Four 40 mm posts guide the lifting head of a printing machine, each in a ball bushing on top of a leg. This part houses the bushing, which is 60 mm across and 151 mm long. The leg's top plate is 16 mm thick. Its seat is 68 mm wide and 4 mm deep, with a 56 mm hole below, and the bushing stands on the seat's floor. When the carriage brakes hard, a post pushes sideways with 600 N, about 400 mm above the plate. From 115 mm above the plate upward, other parts pass 45 mm from the post's axis. Ink and solvent splash the outside, which stays in view. The yearly need is 120.

The bushing must stand square on the leg, so its bore and the face that meets the leg are turned in one chucking. I use solid round bar of free-cutting steel, since over four fifths of it becomes chips, and chrome-plate it against solvent. Stock hollow bar thick enough for the flange has a hole of about 56 mm or more, too wide for the 42 mm lip.

A 68 mm pilot, 3.5 mm deep, centres the sleeve in the leg. It stays 0.5 mm off the seat's floor, so the flange seats before the pilot does. At the top a lip bored 42 mm closes over the bushing, which is then trapped between lip and leg without rings. The lip is 151.2 mm above the seat's floor, 0.2 mm more than the bushing's length; at just 151 mm, a seat or bore cut 0.1 mm shallow could hold the flange off the leg. That puts the lip's underside 147.2 mm above the face that meets the leg, held to 0.1 mm, and I ask the leg's designer to hold the seat's depth to 0.1 mm too. The shallowest pair, 147.1 and 3.9 mm, then still takes the bushing's 151 mm.

The wall is 4 mm. The side load makes 240 N m, and a 68/60 tube takes that at 20 MPa. The 102 x 12 mm flange has four M8 holes on a 60 mm square, where the heads clear both the tube and the rim. Above the flange the sleeve stays 34 mm from the axis, well inside the space.

CAD program (CadQuery, mm):

```python
"""Sleeve."""

import cadquery as cq

CLEARANCE = {3: 3.4, 4: 4.5, 5: 5.5, 6: 6.6, 8: 9, 10: 11, 12: 13.5}
LEAD_IN = 0.5

POST_D = 40
SLEEVE_D = 68
SLEEVE_H = 156
BUSHING_D = 60
BUSHING_L = 151
SLEEVE_PILOT = 4


def turned(*corners):
    """Revolves corners (diameter, z) about the z axis."""
    return (
        cq.Workplane("XZ")
        .polyline([(d / 2, z) for d, z in corners])
        .close()
        .revolve(360, (0, 0), (0, 1))
    )


def make_sleeve():
    fit, low, top = BUSHING_D + 0.02, LEAD_IN - SLEEVE_PILOT, BUSHING_L + 0.2 - SLEEVE_PILOT  # 0.2 over the bushing, so that the flange seats
    body = turned(
        (fit + 1, low), (SLEEVE_D, low), (SLEEVE_D, 0), (102, 0), (102, 11.5), (101, 12), (SLEEVE_D, 12), (SLEEVE_D, SLEEVE_H - 2), (SLEEVE_D - 4, SLEEVE_H),
        (POST_D + 2, SLEEVE_H), (POST_D + 2, top), (fit, top), (fit, low + LEAD_IN),
    )
    # Clearance holes
    holes = cq.Workplane("XY", origin=(0, 0, 12)).rarray(60, 60, 2, 2).circle(CLEARANCE[8] / 2).extrude(-25)
    return body.cut(holes)


result = make_sleeve()
```
